Power enters a servo motor through a receptacle that this box holds above the frame, sealed to IP67 against coolant. Take the frame's flat top as height 0 and the receptacle's axis as centre, with y toward the motor's flange. The receptacle's 35 mm square flange has its underside at 21.8 mm, over a 0.8 mm compressed gasket, with M3 screws at (±13.5, ±13.5); its 25 mm barrel hangs 5 mm below and its solder cups 9 mm. The frame has a 15 x 18 mm window for three leads, centred at (0, −5), M3 threads at (±11.5, ±4.5) and an M4 thread at (−5.5, 10) for the earth lead's lug. The box must be earthed to the frame. The yearly number is 20,000.

A small closed shape with bosses, earthed and made 20,000 times a year, suits die casting in A380. Only the underside, the screw seats and the holes are machined.

The box stands metal to metal on a raised land, 29.5 x 31 and 1.5 high. Left bare, the land earths the box. It also fixes the gap of a 2 mm gasket laid round it, so screw torque cannot crush the seal.

The top face is at 21. Its opening is 31 square, and the corners stay solid for blind M3 threads 6.5 deep, so water cannot follow the screws. The floor is 4 thick with its land, and has sunk seats for the four box screws and a shallow 8.5 spot face for the earth lug, both inside the sealed room.

The floor's opening narrows downwards and so covers the edges of the frame's window, which could cut the leads. The foot runs forward into a sloping nose, cored from below.

CAD program (build123d, mm):

```python
"""Terminal box."""

from functools import cache
from math import radians, tan
from build123d import *

FLANGE = 130
HALF = FLANGE / 2
POWER_AT = 88
BOX_TOP = 86
WINDOW_W, WINDOW_L, WINDOW_R, WINDOW_AT = 15, 18, 4, 93  # way of the power leads
STOCK = 0.5
CORE_DRAFT = 3
GASKET_GAP = 1.5
BOX_W, BOX_NOSE, BOX_SHOULDER, BOX_FLOOR, BOX_MOUTH = 39, 26, 8.3, 2.5, 31
BOX_H, BOX_SCREW, BOX_SINK, BOX_LAND = BOX_TOP - HALF - GASKET_GAP, (11.5, 4.5), (6.5, 1.5), (29.5, 31, 3)
EARTH, EARTH_SPOT = (-5.5, 10), (8.5, 0.3)  # the earth screw goes through the box's floor into the frame
POWER = dict(flange=35, holes=27, thread=28.6, bore=23.6, barrel=25, back=5, neck=3.4, pin=2.4)
SIGNAL = dict(flange=38, holes=29.4, thread=31.75, bore=26.8, barrel=28.5, back=9, neck=1.6, pin=1.6)
PITCH = {2: 0.4, 2.5: 0.45, 3: 0.5, 4: 0.7, 5: 0.8, 6: 1}
CLEAR = {2: 2.2, 2.5: 2.7, 3: 3.4, 4: 4.5}
POWER_TAP = (3, 6.5)


def lean(height, angle=CORE_DRAFT):
    return height * tan(radians(angle))


def corners(x, y):
    return [(x, y), (-x, y), (-x, -y), (x, -y)]


POWER_SCREWS, SIGNAL_SCREWS = (corners(shell["holes"] / 2, shell["holes"] / 2) for shell in (POWER, SIGNAL))


def section(*points, plane=Plane.XZ):
    """A closed outline through (r, z); a third number rounds that corner."""
    with BuildSketch(plane) as sketch:
        Polygon(*[p[:2] for p in points], align=None)
        for p in points:
            if len(p) == 3:
                fillet(sketch.vertices().sort_by_distance(p[:2])[0], p[2])
    return sketch.sketch


def drilled_depth(d, depth):
    return depth + 2 * PITCH[d]


def tapped_hole(d, depth):
    """A blind thread that goes down from z = 0, with its core hole and the drill's point."""
    core, end = (d - PITCH[d]) / 2, drilled_depth(d, depth)
    with BuildPart() as hole:
        revolve(section((0, 0), (d / 2, 0), (d / 2, -depth), (core, -depth), (core, -end), (0, -end - core * tan(radians(20)))), Axis.Z)
    return hole.part


def box_foot(grow=0):
    with BuildSketch() as sketch:
        with Locations((0, (BOX_NOSE - BOX_W / 2) / 2)):
            RectangleRounded(BOX_W + 2 * grow, BOX_W / 2 + BOX_NOSE + 2 * grow, 2.5 + grow)
    return sketch.sketch


def box_land(grow=0):
    """The box stands on this land. It is faced and left bare, like its seat on the frame: it earths the box and sets the gasket's squeeze."""
    with BuildSketch() as sketch:
        RectangleRounded(BOX_LAND[0] + 2 * grow, BOX_LAND[1] + 2 * grow, BOX_LAND[2] + grow)
    return sketch.sketch


@cache
def terminal_box_casting():
    """Z up, Y toward the flange. z = 0 is the foot's underside, 1.5 above the frame's top; the land reaches down to the frame at z = -1.5."""
    top = BOX_W / 2 - lean(BOX_H, 1.2)
    with BuildPart() as casting:
        extrude(box_foot(), BOX_H, taper=1.2)
        extrude(box_foot(), -STOCK)
        with BuildSketch(Plane.XY.offset(-STOCK)):
            add(box_land(STOCK))
        extrude(amount=-GASKET_GAP, taper=2 * CORE_DRAFT)
        slope = (BOX_NOSE - top) / (BOX_H - BOX_SHOULDER)
        extrude(section((top, BOX_H), (BOX_NOSE + slope, BOX_SHOULDER - 1), (BOX_NOSE + slope, BOX_H), plane=Plane.YZ), BOX_W, both=True, mode=Mode.SUBTRACT)
        with BuildSketch(Plane.XY.offset(BOX_H)) as mouth:
            Rectangle(BOX_MOUTH, BOX_MOUTH)
            with Locations(*corners(POWER["holes"] / 2 + 1.5, POWER["holes"] / 2 + 1.5)):
                RectangleRounded(9.6, 9.6, 3.3, mode=Mode.SUBTRACT)
            fillet([v for v in mouth.vertices() if max(abs(v.X), abs(v.Y)) > BOX_MOUTH / 2 - 0.01], 1.6)
        extrude(amount=BOX_FLOOR - BOX_H, taper=2.3, mode=Mode.SUBTRACT)
        fillet(casting.edges().filter_by_position(Axis.Z, BOX_FLOOR - 0.01, BOX_FLOOR + 0.01), 0.8)
        for z, length in ((-STOCK, 6.4), (BOX_SHOULDER - 1, 5.4), (BOX_H - 5.5, 1.8)):  # cored from below
            with BuildSketch(Plane.XY.offset(z)):
                with Locations((0, BOX_MOUTH / 2 + 1.8 + lean(z, 3.5) + length / 2)):
                    RectangleRounded(BOX_W - 5 - 2 * lean(z, 3.5), length, 0.8)
        loft(ruled=True, mode=Mode.SUBTRACT)
        with BuildSketch(Plane.XY.offset(BOX_FLOOR)):
            with Locations((0, POWER_AT - WINDOW_AT)):
                RectangleRounded(WINDOW_W, WINDOW_L, WINDOW_R)
        extrude(amount=-BOX_FLOOR - GASKET_GAP - STOCK, taper=6, mode=Mode.SUBTRACT)  # narrower than the frame's window, whose edges it hides
    return casting.part


with BuildPart() as box:
    add(terminal_box_casting())
    with BuildSketch():
        add(box_foot(1))
        add(box_land(), mode=Mode.SUBTRACT)
    extrude(amount=-GASKET_GAP, mode=Mode.SUBTRACT)
    split(bisect_by=Plane.XY.offset(-GASKET_GAP))
    for spots, d, (sink_d, sink) in ((corners(*BOX_SCREW), 3, BOX_SINK), ([EARTH], 4, EARTH_SPOT)):
        with Locations(*[(x, y, BOX_FLOOR) for x, y in spots]):
            CounterBoreHole(CLEAR[d] / 2, sink_d / 2, sink)
    with Locations(*[(x, y, BOX_H) for x, y in POWER_SCREWS]):
        add(tapped_hole(*POWER_TAP), mode=Mode.SUBTRACT)

result = box.part
```
